Customers may change the gripping tool on our handling arm, so the tool needs a joint that comes apart with hand tools. Design one plate that serves as both halves.

Both halves share a vertical axis. The upper one is welded under a solid block, 38.1 x 60.3 mm. The lower one is welded on a rectangular tube, 50.8 x 101.6 mm, whose other end is welded shut. The long sides of block and tube run the same way.

The tool with its part weighs about 75 kg. A shove of 200 N may act sideways at the tool's tips, 314 mm below the joint. The halves must always meet in the same position, to within a screw's clearance. It works indoors and is painted. 240 plates a year.

Because both halves are the same, one laser-cut plate of 9.5 mm S235 does for block and tube. It measures 102 x 130 mm, enough to frame the larger tube with a weld all round.

Four M8 bolts stand in two pairs, one along each long side, 78 mm from each other. The bolts of one pair are 104 mm apart, those of the other 88 mm. Across the narrow way they are 13.6 mm from the tube's side, so nuts and a spanner clear the weld. An even rectangle of holes would rule out a quarter turn, but not a half turn, and so miss the need for a single position. With the uneven pairs each hole is 8 mm off its mate after a half turn, and the four bolts don't go in. Both plates are welded on with the closer pair on the same side.

The shove gives 63 N m. Over 78 mm and two bolts that is 0.4 kN each, plus about 0.2 kN of weight. The plate bends over the 20 mm from bolt to block, at some 12 MPa if its whole width works.

A 20 mm hole in the middle vents the closed tube while it is welded. The corners are rounded to 8 mm.

The model, in CadQuery:

```python
"""Tool flange."""

import cadquery as cq

T10 = 9.53
CLEAR = {4: 4.5, 5: 5.5, 6: 6.6, 8: 9, 10: 11, 12: 13.5, 16: 17.5}  # ISO 273 medium
TOOL_FLANGE, TOOL_BOLTS = (102, 130), (78, 104)
CLOSER_PAIR = 88  # between the two bolts at +x, so that the halves don't fit after a half turn


def corners(across, along):
    return [(i * across / 2, j * along / 2) for j in (-1, 1) for i in (-1, 1)]


size = TOOL_FLANGE
r = 8
t = T10
bolts = corners(*TOOL_BOLTS)[::2] + corners(TOOL_BOLTS[0], CLOSER_PAIR)[1::2]  # the pair at -x, the closer pair at +x
patterns = {CLEAR[8]: bolts, 20: [(0, 0)]}

plate = cq.Workplane("XY").rect(*size).extrude(t).edges("|Z").fillet(r)
for d, points in patterns.items():
    plate = plate.faces(">Z").workplane(origin=(0, 0, 0)).pushPoints(points).hole(d)

result = plate
```
